Calibration of a mains instrument is done with all wiring connected, so the upper half of its 91 mm square case must come off without unplugging anything, and in use it must shelter the rear sockets from drips. Measured back from the panel's front face, it is held in front by a bezel pocket 91.7 mm across that reaches 5.5 mm ahead of that face, at mid height by the lower half and its two inner rails, 89 mm apart outside, and behind by two M3 threaded posts that end at 246 mm, 30 mm either side of centre and 38 mm above mid height. The rear plate's outer face is at 228 mm, with fittings that stand out 14 mm and reach 28 mm above mid height; the roof needs an M4 earth point for a 112 mm lead from the rear plate, depth ends at 280 mm, mass at 0.6 kg, and 500 are needed a year.

A closed sleeve would have to be drawn off over the plugs and their leads. This half shell is an open channel: it slides back 4.5 mm out of the bezel, plus the panel's thickness if the case is still mounted, and lifts off. Its earth lead must stay on while the mains is connected, and at 112 mm it lets the cover rise only about 51 mm. Before the case is built, that lead must be lengthened to 220 mm and tied, 115 mm from its rear end, to the middle slot of the right inner rail. The other 105 mm reach the roof of the cover when it lies upside down beside the case, about 80 mm from the tie, and in the closed case they hang clear of the high-voltage board at the rear.

It is laser cut and bent from 1 mm steel, then powder coated. At about 0.36 kg it keeps within 0.6 kg, which 2 mm sheet would not. The walls end 0.3 mm above mid height, so their edges do not grind on the lower half.

The roof and walls run past the rear plate, and the hood ends 19 mm behind it, 5 mm beyond the tallest fitting. A lip 13 mm deep turns down at the end and meets the two posts. It stops 4.5 mm above the highest fitting, so plugs go in below it. The lip is 84 mm wide, which keeps it clear of the side bends. Its 4 mm holes give the M3 screws 0.5 mm of play all round. A 4 mm hole in the roof takes the clinched earth stud.

The part in OpenSCAD (millimetres):

```openscad
// Cover. y counts back from the bezel's front, 8 mm ahead of the panel's front face; z counts up from mid height.

$fn = 96;

CASE = 91;  // the body passes the 92 x 92 cutout of IEC 61554
DEPTH = 236;
HOOD = 19;  // the cover's hood shelters the sockets
SHEET = 1;
BEND_R = 1;
SEAM = 0.6;
SHELL_Y = 3.5;
HOOD_R = 2;
LIP = 13;
LIP_W = 84;
M3_WIDE = 4;
EARTH_HOLE = 4;
COVER_BOND = [10, 130];
COVER_SCREWS = [[-30, 38], [30, 38]];
HALF = CASE / 2;

end = DEPTH + HOOD;
heel = BEND_R + SHEET;
eps = 0.01;

module rounded_rect(w, h, r) {
    offset(r = r) square([w - 2 * r, h - 2 * r], center = true);
}

// The section of a right-angled bend of inside radius t: its heel at the origin, its legs to u and v.
module angle(u, v, t) {
    intersection() {
        translate([2 * u, 2 * v]) difference() {
            rounded_rect(4 * abs(u), 4 * abs(v), 2 * t);
            rounded_rect(4 * abs(u) - 2 * t, 4 * abs(v) - 2 * t, t);
        }
        square([2 * abs(u), 2 * abs(v)], center = true);
    }
}

// The upper half of the case's square tube.
module channel(end) {
    translate([0, end, 0]) rotate([90, 0, 0])
        linear_extrude(end - SHELL_Y)
            intersection() {
                difference() {
                    rounded_rect(CASE, CASE, BEND_R + SHEET);
                    rounded_rect(CASE - 2 * SHEET, CASE - 2 * SHEET, BEND_R);
                }
                translate([-HALF, SEAM / 2]) square(CASE);
            }
}

// The waste outside a rounded corner at the origin, the sheet lying to +x and +y.
module corner(r) {
    difference() {
        translate([-eps, -eps]) square(r + eps);
        translate([r, r]) circle(r);
    }
}

difference() {
    union() {
        channel(end - heel);
        // the lip, its bend run into the top sheet
        rotate([90, 0, 90])
            linear_extrude(LIP_W, center = true)
                translate([end, HALF]) angle(-heel - eps, -LIP, SHEET);
    }

    // rounded lower corners of the lip
    for (side = [0, 1])
        mirror([side, 0, 0])
            translate([-LIP_W / 2, end + eps, HALF - LIP]) rotate([90, 0, 0])
                linear_extrude(SHEET + 2 * eps) corner(HOOD_R);

    // rounded lower corners of the hood's sides
    translate([-HALF - eps, end - heel, SEAM / 2]) rotate([90, 0, 90])
        linear_extrude(CASE + 2 * eps) mirror([1, 0]) corner(HOOD_R);

    for (p = COVER_SCREWS)
        translate([p[0], end + eps, p[1]]) rotate([90, 0, 0])
            cylinder(h = SHEET + 2 * eps, r = M3_WIDE / 2);

    translate([COVER_BOND[0], COVER_BOND[1], HALF - SHEET - eps])
        cylinder(h = SHEET + 2 * eps, r = EARTH_HOLE / 2);
}
```
